One part is to hold a quadcopter's camera and two video boards, and float on rubber. Datum: its face toward the craft, z away from the craft, y to the nose.

- Dampers at (±10.5, 0) and (±6.3, 20.5): necks 3.2 mm across for a 1.4 mm wall.
- Fixed 4 mm stop pins at (±6.5, 9.5) and (0, -11.4), with screw heads up to z = 3.4 at rest; the part floats 0.7 mm either way. Leave 0.6 mm round the pins.
- Camera: 19 mm wide, two M2 threads a side, 8 mm apart about (y 33, z 8.2), looking 10 degrees up, away from the craft.
- Boards: 33 mm square with corners rounded to 2.5 mm, turned 45 degrees about the centre, holes on a 25.5 mm square. The stack is 9.6 mm high with spacers and heat sink, has parts 2 mm high under it (none over a stop screw), and takes 2 x 10 mm screws. It gives off 7.5 W.

In a crash the loaded part, 34 g, sees 1,000 m/s². We build 1,000 a year.

Camera and boards share one carrier so that their whole mass rides on the dampers. The shape is an open cage with cross holes, which a mould could only release with slides, so I sinter it in PA12. The nylon also stands the boards' warmth.

The deck is 1.4 mm thick to suit the damper necks, with 5.2 mm holes round the stop pins. Four bosses lift the boards to z = 4.6, which clears the stop screws' heads by 0.5 mm at full float, and give the stack screws 4 mm of thread.

Two cheeks, 3 mm thick and 19.2 mm apart, take the camera. Their holes are tilted 10 degrees.

Three legs pass round the boards' corners into a diamond rim. Its inside is 34.2 mm square, so the boards drop in with 0.6 mm a side. The rim ends at z = 15.2, 1 mm beyond the heat sink, so a flat surface meets the rim before the heat sink. The sides stay open for air and plugs.

CAD program (build123d, mm):

```python
"""Carrier. The cage of the video boards and the cheeks of the camera.

Here the face toward the craft lies at z = -19.8, and -z points away from the craft.
"""

from math import sqrt
from build123d import *

stack_pattern = 25.5  # the standard whoop pattern of flight and video boards, turned 45 deg
post_radius = stack_pattern / sqrt(2)
post_end_z = -14.2
base_thickness = 2.4
arm_width = 4.6
deck_thickness = 1.4
side_damper, front_damper = (10.5, 0), (6.3, 20.5)  # the loaded part's centre of mass, at y = 13, lies between the pairs
damper_pad = 7.6
damper_neck = 3.2
damper_length = 3.2
damper_lead_in = 0.3
front_stop, rear_stop = (6.5, 9.5), (0, -11.4)
stop_pad = 8.8
stop_hole = 5.2
base_bottom_z = post_end_z - base_thickness
deck_top_z = base_bottom_z - damper_length
deck_bottom_z = deck_top_z - deck_thickness
deck_front = 23.2
rim_side, rim_width, rim_corner, rim_top_z, rim_bottom_z, bar_round = 39.4, 2.6, 2.5, -31.8, -35, 1.1
leg_width, leg_knee_z, leg_root, leg_span_out = 3.2, -27.5, 22, (22.8, 26)
cheek_inside, cheek_thickness, cheek_span, cheek_corner = 9.6, 3, (14.8, 39), 4
boss_diameter, boss_end_z, boss_pilot = 4.6, -24.4, 1.6
camera_place = (0, 33, -28)
camera_tilt = 10
camera_screw_pitch = 8
damper_places = [(side * x, y) for x, y in (side_damper, front_damper) for side in (1, -1)]
stop_places = [front_stop, (-front_stop[0], front_stop[1]), rear_stop]
FLOOR = (Align.CENTER, Align.CENTER, Align.MIN)


def turned(*profile):
    """A solid of revolution about z from (radius, z) corners."""
    with BuildPart() as body:
        with BuildSketch(Plane.XZ):
            Polygon(*profile, align=None)
        revolve()
    return body.part


def mount_plan():
    """The deck's plan: a cross from boss to boss, and a link along each side to the front dampers"""
    corners = [Vector(p) for p in (side_damper, front_stop, front_damper, (0, post_radius))]
    with BuildSketch() as plan:
        for start, end in zip(corners, corners[1:]):
            SlotCenterPoint((start + end) / 2, end, arm_width - 0.6)
        mirror(about=Plane.YZ)
        with PolarLocations(0, 2, angular_range=180):
            SlotCenterToCenter(2 * post_radius, arm_width)
        with Locations(*damper_places):
            Circle(damper_pad / 2)
        with Locations(*stop_places):
            Circle(stop_pad / 2)
    return plan.sketch


def damper_hole(top_z):
    """The seat of a damper's neck, with a lead-in at each end."""
    neck, mouth, bottom_z = damper_neck / 2, damper_neck / 2 + damper_lead_in, top_z - deck_thickness
    return turned((0, bottom_z), (mouth, bottom_z), (neck, bottom_z + damper_lead_in), (neck, top_z - damper_lead_in), (mouth, top_z), (0, top_z))


def cage_rim():
    with BuildPart() as part:
        with BuildSketch(Plane.XY.offset(rim_top_z)):
            RectangleRounded(rim_side, rim_side, rim_corner, rotation=45)
            RectangleRounded(rim_side - 2 * rim_width, rim_side - 2 * rim_width, 1, rotation=45, mode=Mode.SUBTRACT)
        extrude(amount=rim_bottom_z - rim_top_z)
        fillet(edges().filter_by(Plane.XY), bar_round)
        Box(2 * cheek_inside + 2, rim_side, -2 * rim_bottom_z, align=(Align.CENTER, Align.MIN, Align.MAX), mode=Mode.SUBTRACT)
    return part.part


def cage_leg():
    """From a boss on +x, round the boards' corner, into the rim."""
    (inside, outside), foot_z, under_z = leg_span_out, (rim_top_z + rim_bottom_z) / 2 - 0.3, boss_end_z + 0.3
    with BuildPart() as part:
        with BuildSketch(Plane.XZ):
            Polygon((post_radius, deck_top_z), (post_radius, under_z), (inside, under_z), (inside, foot_z), (outside, foot_z), (outside, leg_knee_z), (leg_root, deck_top_z), align=None)
            fillet([vertices().sort_by_distance(corner)[0] for corner in ((outside, leg_knee_z), (leg_root, deck_top_z))], 3)
        extrude(amount=leg_width / 2, both=True)
        fillet([e for e in edges().filter_by(Plane.XZ) if e.center().X > inside + 0.1 and e.center().Z > foot_z + 0.1], bar_round)
    return part.part


with BuildPart() as part:
    add([cage_rim(), *(cage_leg().rotate(Axis.Z, turn) for turn in (0, 180, 270))])
    with BuildSketch(Plane.XY.offset(deck_top_z)):  # deck
        add(mount_plan())
        with Locations((0, cheek_span[0])):
            Rectangle(2 * cheek_inside + 2, deck_front - cheek_span[0], align=(Align.CENTER, Align.MIN))
        with Locations(*stop_places):
            Circle(stop_hole / 2, mode=Mode.SUBTRACT)
    extrude(amount=-deck_thickness)
    with BuildSketch(Plane.YZ.offset(cheek_inside)):
        with Locations((cheek_span[0], deck_top_z)):
            Rectangle(cheek_span[1] - cheek_span[0], deck_top_z - rim_bottom_z, align=(Align.MIN, Align.MAX))
        fillet(vertices().group_by(Axis.X)[-1].sort_by(Axis.Y)[0], cheek_corner)
        chamfer(vertices().group_by(Axis.X)[-1].sort_by(Axis.Y)[-1], 1.5)
        chamfer(vertices().group_by(Axis.X)[0].sort_by(Axis.Y)[0], 1)  # leads the boards in
        with Locations(Location(camera_place[1:], -camera_tilt)), GridLocations(0, camera_screw_pitch, 1, 2):
            Circle(1.1, mode=Mode.SUBTRACT)
    one = extrude(amount=cheek_thickness)
    mirror(one, about=Plane.YZ)
    with Locations((0, 0, boss_end_z)), PolarLocations(post_radius, 4):
        Cylinder(boss_diameter / 2, deck_bottom_z - boss_end_z, align=FLOOR)
        Cylinder(boss_pilot / 2, deck_top_z - boss_end_z, align=FLOOR, mode=Mode.SUBTRACT)
    with Locations(*damper_places):
        add(damper_hole(deck_top_z), mode=Mode.SUBTRACT)

result = part.part
```
